Each of the two grid voltages in an ion source, up to 1,200 V at about 0.7 A, passes from a feedthrough's 2.4 mm pin to a 4 mm round steel lead, and the two must be joined end to end in a way that can be undone. Pin and lead are in line with 2 mm between their ends, and an earthed plate faces the joint 11 mm behind the pin's end, with the pin standing 34 mm inside the edge of its large bore. The joint is made by hand from the side while the body is still open, then works in vacuum that allows no grease or trapped air; 80 are needed a year.

A crimp could not be undone, so a small turned sleeve grips both ends with set screws. It is 304L, which suits the vacuum and conducts well enough for 0.7 A over 20 mm.

The bore is 2.5 for the pin in one half and 4.1 for the lead in the other, 0.05 more than each all round. Each end goes in 9 mm, which leaves 1 mm to the step on either side for differences in length. The bore runs right through, so it holds no closed pocket of air.

One M3 thread crosses the middle of each half, both on the same side, so one approach with the key reaches them. The rear one lies 7 mm ahead of the earthed plate's face, where the key has room. The set screws are A2 stainless, M3 x 4, and silver-plated, as bare ones can gall in dry 304L threads and lock the joint for good. The silver stands in for the grease that the vacuum forbids.

The outside is 12. A set screw 4 long then ends level with the crown of the round over the lead, where the sides of its flat end stand 0.2 proud, and 0.8 below the surface over the pin. Nothing else sticks out at high voltage, and the edge of the plate's bore is at least 28 away. Tumbling takes the sharp edges off for the same reason.

CAD program (build123d, mm):

```python
"""Lead coupler."""

from build123d import *

PIN_D = 2.4
COUPLER_D = 12
COUPLER_L = 20
LEAD_D = 4


def rod(diameter, height):
    with BuildPart() as blank:
        with BuildSketch():
            Circle(diameter / 2)
        extrude(amount=height)
    return blank.part


COUPLER_GRIPS = [(PIN_D, COUPLER_L / 4), (LEAD_D, COUPLER_L * 3 / 4)]  # what each set screw bears on, and where

with BuildPart() as coupler:
    add(rod(COUPLER_D, COUPLER_L))
    with Locations((0, 0, COUPLER_L)):
        CounterBoreHole((PIN_D + 0.1) / 2, (LEAD_D + 0.1) / 2, COUPLER_L / 2)
    with Locations([Pos(COUPLER_D / 2, 0, z) * Rot(Y=90) for _, z in COUPLER_GRIPS]):
        Hole(3 / 2, COUPLER_D / 2)  # M3, for silver-plated set screws: bare ones can gall here

result = coupler.part
```
